When a robot's waist overruns its travel, a sliding block runs against a buffer ring. Behind the ring sits this part, a sacrificial energy absorber, one at each end of the slide.

- It sits on a 24.94 mm rod, between the buffer ring (38 mm outside) and a flat iron wall 40 mm further on.
- The pocket's floor is 21 mm below the rod's axis, and its sides are 24 mm away.
- The drive can push with 14 kN at any time. The part must take that without damage, again and again.
- An overrun leaves it about 790 J to absorb, within 30 mm and at a mean force near 33 kN.
- It is replaced after an overrun, so it should be cheap.
- 400 a year, two in each robot.

A thin tube that folds lengthwise absorbs energy at a fairly even force, and fits round the rod. At 33 kN, 790 J takes 24 mm of the 40 mm length.

The tube is 32 mm outside with a 2.5 mm wall. In 6063-T6, a soft alloy that folds rather than cracks, I estimate that it folds at 33 kN; this is still to be tested. The drive's 14 kN makes only 60 MPa in the wall.

The rim at the iron wall is bevelled down to 1.5 mm, so folding begins there and not at a random place. Even that rim sees 104 MPa at 14 kN, about half of what the alloy yields at. At the other end a 3 mm collar with a 25 mm bore centres the cup on the rod and gives the buffer a broader face. The rest is bored to 27 mm and stays 1 mm clear of the rod. It is turned and bored from tube, and left bare.

The model, in build123d:

```python
"""Crush cup."""

import math
from build123d import *

ON_Z = Plane.XY


def corners(points):
    """For each corner (u, v, radius) of a closed outline: the corner, the ways to its neighbours, and its radius."""
    spots = [Vector(p[0], p[1]) for p in points]
    return [(p, (spots[k - 1] - p).normalized(), (spots[(k + 1) % len(spots)] - p).normalized(), points[k][2] if len(points[k]) > 2 else 0) for k, p in enumerate(spots)]


def outline(points):
    """A sketch of straight lines with rounded corners."""
    arcs = []
    for p, a, b, r in corners(points):
        half = math.radians(a.get_angle(b)) / 2
        arcs.append((p + a * (r / math.tan(half)), p + (a + b).normalized() * (r / math.sin(half) - r), p + b * (r / math.tan(half))) if r else (p, p, p))
    edges = []
    for arc, following in zip(arcs, arcs[1:] + arcs[:1]):
        if arc[0] != arc[2]:
            edges.append(Edge.make_three_point_arc(*arc))
        if (following[0] - arc[2]).length > 1e-5:
            edges.append(Edge.make_line(arc[2], following[0]))
    return Face(Wire(edges))


def turn(profile, plane=ON_Z, mode=Mode.ADD):
    """Revolves a profile of (radius, height, corner radius) about the plane's normal."""
    return revolve(plane * Rot(90, 0, 0) * outline(profile), Axis(plane.origin, plane.z_dir), mode=mode)


DOG_ROD = 25
CUP_D = 32
CUP_WALL = 2.5
CUP_LONG = 40
CUP_BORE = CUP_D / 2 - CUP_WALL
CRUSH_CUP = [(DOG_ROD / 2, 0), (CUP_D / 2, 0), (CUP_D / 2, CUP_LONG - 4), (CUP_D / 2 - 1, CUP_LONG), (CUP_BORE, CUP_LONG), (CUP_BORE, 3), (DOG_ROD / 2, 3)]  # it begins to fold at its bevelled rim

with BuildPart() as cup:
    turn(CRUSH_CUP)

result = cup.part
```
